- Job: grip a smooth 8 mm steel rod and carry it forward at each squeeze of a caulking gun, then let go and slide back.
- Datum: the rod's axis.
- A 5.9 mm cross pin pushes the plate forward from behind, 17.7 mm below the axis at rest and 16.9 mm at the least during the stroke.
- The pin sits between two cheeks at least 8.8 mm apart, which reach up to about 9 mm below the axis.
- A fixed lug stops the plate's rear face about 12 mm above the axis. A return spring, 11.6 mm across, presses on its front.
- Room: from 21 mm below the axis to 15 mm above.
- Load 1,500 N; greasy surfaces; 50,000 squeezes.
- The maker's presses cut steel up to 8 mm.
- 100,000 a year.

The plate works by tilting until the edges of its hole bite. It locks if friction exceeds the biting length over twice the pin's arm. A hole through the full 8 mm would need 8.1/(2 × 16.9) = 0.24, which greasy steel can't promise. So the 8.13 mm hole is opened to 9 mm from both sides, leaving a 2.5 mm land. Tilted, this bites over 2.9 mm and needs only 0.086.

The steel is 42CrMo4, blanked, hardened to 52 HRC and zinc plated. The land is ground after hardening, which keeps its edges sharp and its size true. Plating can leave hydrogen in steel this hard, which may then crack under load, so the plates must be baked at about 200 °C for 24 hours, starting within 4 hours of plating.

The foot is 7 mm wide to pass between the cheeks, and the plate widens to 20 mm round the hole. At the neck, about 8 mm wide, the bending stress is 1,500 × 8.7/(8 × 8²/6) = 153 MPa. The highest stress is at the biting edges, and has to be tested.

The model, in OpenSCAD:

```openscad
// Drive plate, lying flat: Z is the rod's axis, and Y points up.

$fn = 96;
eps = 0.01;

BITE_D = 8.13;
PLATE_T = 8;
PLATE_TOP = 12;
PLATE_LAND = 2.5;
RELIEF_D = 9;
RELIEF_DEPTH = (PLATE_T - PLATE_LAND) / 2;  // each side of the land
DRILL_POINT = 118;
RELIEF_CONE = (RELIEF_D - BITE_D) / 2 / tan(DRILL_POINT / 2);
PLATE_SIDE = [[3.5, -19.6, 2], [3.5, -9, 4], [10, -4, 2], [10, 5, 2], [4.5, PLATE_TOP, 2]];  // [y, z, radius]: y runs across and z up, drawn along X and Y

function both_sides(corners) = concat(
    corners,
    [for (i = [len(corners) - 1 : -1 : 0]) [-corners[i][0], corners[i][1], corners[i][2]]]
);

function unit(v) = v / norm(v);
function xy(c) = [c[0], c[1]];

// Arc of radius r that rounds the corner at c, between its neighbours a and b
function corner_arc(a, c, b, r) =
    let (
        u = unit(a - c),
        v = unit(b - c),
        half = acos(u * v) / 2,
        center = c + unit(u + v) * r / sin(half),
        side = sign(cross(v, u)),
        turn = side * (180 - 2 * half),
        start = atan2(-u[1], -u[0]) - 90 * side,
        steps = ceil($fn * abs(turn) / 360)
    )
    [for (i = [0 : steps])
        let (angle = start + turn * i / steps)
        center + r * [cos(angle), sin(angle)]];

module rounded_polygon(corners) {
    n = len(corners);
    polygon([
        for (i = [0 : n - 1])
            each corner_arc(
                xy(corners[(i + n - 1) % n]),
                xy(corners[i]),
                xy(corners[(i + 1) % n]),
                corners[i][2]
            )
    ]);
}

relief_floor = PLATE_T / 2 - RELIEF_DEPTH;

// Bore with a drilled relief on each side of the land
module relieved_bore() {
    rotate_extrude()
        polygon([
            [0, -PLATE_T / 2 - eps],
            [RELIEF_D / 2, -PLATE_T / 2 - eps],
            [RELIEF_D / 2, -relief_floor - RELIEF_CONE],
            [BITE_D / 2, -relief_floor],
            [BITE_D / 2, relief_floor],
            [RELIEF_D / 2, relief_floor + RELIEF_CONE],
            [RELIEF_D / 2, PLATE_T / 2 + eps],
            [0, PLATE_T / 2 + eps]
        ]);
}

module plate() {
    difference() {
        linear_extrude(height = PLATE_T, center = true)
            rounded_polygon(both_sides(PLATE_SIDE));
        relieved_bore();
    }
}

plate();
```
